We need a rigid passage for the cables from a robot's turret into its swinging arm. It must hold about 0.2 bar of air and stay still while the arm turns round its far end.

Datum is the passage's foot, which is fixed in a 50.2 mm bore, 8 mm deep, in a steel lid. The far end points back the way it came, on the arm's axis, which runs parallel to the foot's and 210 mm from it. There it enters a 55 mm hole in the arm's cover, whose faces lie 94 and 98 mm out from the foot. A V-ring for a 50 mm shaft, 7 mm wide, sits on it just inside that cover. The end may be 2.5 mm off the axis at most. An aluminium bush, glued 10 mm deep into the mouth, keeps the cables off the tube's edge; its spigot is 45.8 mm and its bore 41 mm.

Nine cables and one hose pass through, together about 35 mm thick. The thickest is 10 mm and may not bend below 80 mm radius. Quantity: 300 a year.

Foot and mouth are parallel, point the same way and lie 210 mm apart. One half-circle of 105 mm radius joins them with a single bend and no welds. Inside it the innermost cable still runs at about 88 mm radius.

The tube is 50 mm outside, to suit the V-ring and the lid. A 2 mm wall leaves a 46 mm bore for the 35 mm bundle, which also passes the bush's 41 mm. A bend this tight in so thin a wall needs a mandrel to keep it round, because the seal sits on the tube close behind the bend.

The leg at the foot is 104.4 mm long, which carries the bend past the arm's cover. The leg at the mouth is 26 mm, so the V-ring sits on straight tube and the end stands 15.6 mm inside the cover. Mild steel can be silver brazed into the lid. The round foot can turn in its bore, and 0.7 degrees there already moves the mouth 2.6 mm, so a jig must hold the mouth on the arm's axis during brazing. The tube is painted after that.

The part in build123d (millimetres):

```python
"""Harness duct."""

from build123d import *

GASKET_GAP = 1.6
INSERT_T = 12
HARNESS_DUCT_D, HARNESS_DUCT_WALL, HARNESS_DUCT_R, DUCT_BEND_Y, DUCT_MOUTH_Y = 50, 2, 105, 162, 136
JUNCTION_Y = 44
DUCT_FOOT_Y = JUNCTION_Y + GASKET_GAP + INSERT_T
DUCT_BORE_R = HARNESS_DUCT_D / 2 - HARNESS_DUCT_WALL

rise, span = DUCT_BEND_Y - DUCT_FOOT_Y, 2 * HARNESS_DUCT_R
with BuildPart() as duct:
    with BuildLine(Plane.XZ):
        Line((0, 0), (0, rise))
        ThreePointArc((0, rise), (HARNESS_DUCT_R, rise + HARNESS_DUCT_R), (span, rise))
        Line((span, rise), (span, DUCT_MOUTH_Y - DUCT_FOOT_Y))
    with BuildSketch():
        Circle(HARNESS_DUCT_D / 2)
        Circle(DUCT_BORE_R, mode=Mode.SUBTRACT)
    sweep()

result = duct.part
```
